We need the long upright wall that carries the lift shafts in a pallet cart, one design for left and right, 400 a year. Measure y from the cart's middle and z from the floor, in mm.

It stands on the belly plate (top z 7.8) between end plates at y ±524, under a deck at z 169. Shafts lie at (±295, 88) and (451, 84). They arrive fully built and are lowered in from above, and are at most 40 mm thick where they pass the wall on the way down. The one at y 451 comes down 18 mm to one side and then slides home through the seats, as its 62 mm bearings end up in the plane of the walls. Each is then held by a housing with a 74 mm spigot and a 108 mm flange, four M8 on a 92 mm circle. The two lift shafts each press down with 3.8 kN.

Shelves 8 thick meet the wall at y ±178, top z 117. A chain shoe's two M8 screws, at y 110 and 150, slide from z 20 to 70. Sensor leads cross at (±509, 112), (503, 26) and around (-450, 66).

This is a beam that has to be open at the top. I use 7.94 mm S235, laser cut, with the three 74 mm seats bored to size. A 42 mm gap over each seat passes their 40 mm.

The gap costs most of the section. Bending at a lift shaft is 3.8 kN x 229 mm = 870 N m. The 43 mm strip left under the seat would see 350 MPa alone. With the housing's spigot and flange closing the gap, the upper part works in compression again. The M8 threads lie 15 degrees off the horizontal, two on each side of the gap.

Tabs fit the belly plate, tenons the end plates, and slots level the shelves, so the parts locate themselves for welding. The top is at z 145 and drops to 106 at the ends for the sensor leads. One of the two windows and a 22 mm hole pass the others. Two upright slots give the chain shoe its 50 mm.

The part in FreeCAD (millimetres):

```python
"""Inner wall, drawn flat: X is the cart's y, Y is its z from the floor. The beam that takes the lift shafts' load to the end plates and shelves. Each housing's spigot and flange close the gap over its shaft."""

import math
import FreeCAD as App
import Part
from FreeCAD import Vector

T3 = 3.04
T5 = 4.76
T8 = 7.94
T16 = 15.88
CLEAR = {3: 3.4, 4: 4.5, 5: 5.5, 6: 6.6, 8: 9, 10: 11}  # ISO 273
CHAIN_12B = (19.05, 12.07, 11.68, 16.1, 1.8)
END_Y = 540
INSIDE_Y = END_Y - T16
BELLY_Z = T5
FLOOR_Z = BELLY_Z + T3
WELD_GAP = 0.1
TAB_L = 40
TAB_Z = BELLY_Z + 0.5
WALL_TABS = (-380, 50, 380)
TENON_Z, TENON_H, TENON_L = 32, 20, 6  # of the inner walls in the end plates
WALL_TOP = 145
WALL_NOTCH = (503, 106)
WALL_WINDOWS = [((-456, 66), (80, 48)), ((-76, 78), (96, 76))]
AXLE_Z = 84
OUTER_Y = 451
SEAT_D = 74
FLANGE_PCD = 92
SHAFT_GAP = 42
HOUSING_SCREW_ANGLE = 15
SHAFT_D = 35
SYNC_WHEEL = (CHAIN_12B, 16, SHAFT_D, 75, 35)
SYNC_SPAN_LINKS = 31
LIFT_Z = 88
LIFT_Y = SYNC_SPAN_LINKS * CHAIN_12B[0] / 2
GUIDE_Y = 178
SHELF_Z = 117
SHELF_T, SHELF_TENON, SHELF_SLOT = T8, 70, 8.3  # slots in both walls level each shelf
SHOE_Y, SHOE_SIZE, SHOE_SCREW_Y, SHOE_TRAVEL = 130, (100, 22, 36), 20, 50
SHOE_Z = LIFT_Z - CHAIN_12B[0] / 2 / math.sin(math.pi / SYNC_WHEEL[1]) - (CHAIN_12B[3] + SHOE_SIZE[1]) / 2
DUCT_Y = 503
DUCT_Z = 26
DUCT_HOLE = 22


def plate(edges):
    """A plate of thickness T8 inside a closed run of edges."""
    return Part.Face(Part.Wire(edges)).extrude(Vector(0, 0, T8))


def outline(points):
    """The edges through corners (u, v) or (u, v, size): a positive size rounds the corner, a negative one chamfers it."""
    corners = [Vector(p[0], p[1], 0) for p in points]
    edges = []
    first = last = None
    for i, p in enumerate(points):
        corner = corners[i]
        start = end = corner
        cut_corner = None
        if len(p) == 3:
            size = p[2]
            back = (corners[i - 1] - corner).normalize()
            ahead = (corners[(i + 1) % len(corners)] - corner).normalize()
            half_angle = back.getAngle(ahead) / 2
            trim = size / math.tan(half_angle) if size > 0 else -size
            start = corner + back * trim
            end = corner + ahead * trim
            if size > 0:
                middle = corner + (back + ahead).normalize() * (size / math.sin(half_angle) - size)
                cut_corner = Part.Arc(start, middle, end).toShape()
            else:
                cut_corner = Part.LineSegment(start, end).toShape()
        if last is None:
            first = start
        else:
            edges.append(Part.LineSegment(last, start).toShape())
        if cut_corner:
            edges.append(cut_corner)
        last = end
    edges.append(Part.LineSegment(last, first).toShape())
    return edges


def both_sides(half):
    """The corners of an outline that is symmetric about u = 0."""
    return [*half, *((-p[0], *p[1:]) for p in reversed(half))]


def circle_of(pcd, count=4, start=45, at=(0, 0)):
    angles = [math.radians(start + 360 * k / count) for k in range(count)]
    return [(at[0] + pcd / 2 * math.cos(a), at[1] + pcd / 2 * math.sin(a)) for a in angles]


def around(centres, offsets):
    return [(u + du, v + dv) for u, v in centres for du, dv in offsets]


def pair(u, v=0):
    return [(-u, v), (u, v)]


def tabs(places):
    """The tabs under an upright plate, which stand in the belly plate's slots."""
    return [
        plate(outline([(u - TAB_L / 2, TAB_Z, -1), (u + TAB_L / 2, TAB_Z, -1), (u + TAB_L / 2, FLOOR_Z), (u - TAB_L / 2, FLOOR_Z)]))
        for u in places
    ]


HOUSING_SCREWS = circle_of(FLANGE_PCD, 2, 90 - HOUSING_SCREW_ANGLE) + circle_of(FLANGE_PCD, 2, 90 + HOUSING_SCREW_ANGLE)  # as (up, across) from the shaft
SHAFTS = [(-LIFT_Y, LIFT_Z), (LIFT_Y, LIFT_Z), (OUTER_Y, AXLE_Z)]
WALL_TAPS = around(SHAFTS, [(y, z) for z, y in HOUSING_SCREWS])


def shelf_slots():
    length = SHELF_TENON + 2 * WELD_GAP
    return [
        Part.makeBox(length, SHELF_SLOT, T8, Vector(u - length / 2, v, 0))
        for u, v in pair(GUIDE_Y, SHELF_Z - SHELF_T)
    ]


stock = 0


def shaft_opening(u, v):
    """A housing's seat and the gap above it, open at the top of the wall."""
    r = SEAT_D / 2 - stock
    g = SHAFT_GAP / 2
    h = math.sqrt(r**2 - g**2)
    left, right = Vector(u - g, v + h, 0), Vector(u + g, v + h, 0)
    seat = Part.Arc(left, Vector(u, v - r, 0), right).toShape()
    gap = Part.makePolygon([right, Vector(u + g, v + WALL_TOP, 0), Vector(u - g, v + WALL_TOP, 0), left])
    return plate([seat, *gap.Edges])


def window(at, size):
    (u, v), (w, h) = at, size
    return plate(outline([
        (u - w / 2, v - h / 2, 15),
        (u + w / 2, v - h / 2, 15),
        (u + w / 2, v + h / 2, 15),
        (u - w / 2, v + h / 2, 15),
    ]))


def upright_slot(u, v, travel, width):
    r = width / 2
    low, high = v - travel / 2, v + travel / 2
    a, b = Vector(u - r, low, 0), Vector(u + r, low, 0)
    c, d = Vector(u + r, high, 0), Vector(u - r, high, 0)
    return plate([
        Part.Arc(a, Vector(u, low - r, 0), b).toShape(),
        Part.LineSegment(b, c).toShape(),
        Part.Arc(c, Vector(u, high + r, 0), d).toShape(),
        Part.LineSegment(d, a).toShape(),
    ])


tenon = [(INSIDE_Y, TENON_Z - TENON_H / 2), (INSIDE_Y + TENON_L, TENON_Z - TENON_H / 2, -1), (INSIDE_Y + TENON_L, TENON_Z + TENON_H / 2, -1), (INSIDE_Y, TENON_Z + TENON_H / 2)]
wall = plate(outline(both_sides([(INSIDE_Y, FLOOR_Z), *tenon, (INSIDE_Y, WALL_NOTCH[1]), (*WALL_NOTCH, 5), (WALL_NOTCH[0], WALL_TOP, 3)])))
wall = wall.multiFuse(tabs(WALL_TABS)).removeSplitter()

openings = shelf_slots()
openings += [shaft_opening(u, v) for u, v in SHAFTS]
openings += [window(at, size) for at, size in WALL_WINDOWS]
openings.append(Part.makeCylinder(DUCT_HOLE / 2, T8, Vector(DUCT_Y, DUCT_Z, 0)))
openings += [
    upright_slot(u, v, SHOE_TRAVEL, CLEAR[8])
    for u, v in around([(SHOE_Y, SHOE_Z + SHOE_TRAVEL / 2)], pair(SHOE_SCREW_Y))
]
openings += [Part.makeCylinder(8 / 2, T8, Vector(u, v, 0)) for u, v in WALL_TAPS]

result = wall.cut(openings).removeSplitter()
Part.show(result)
```
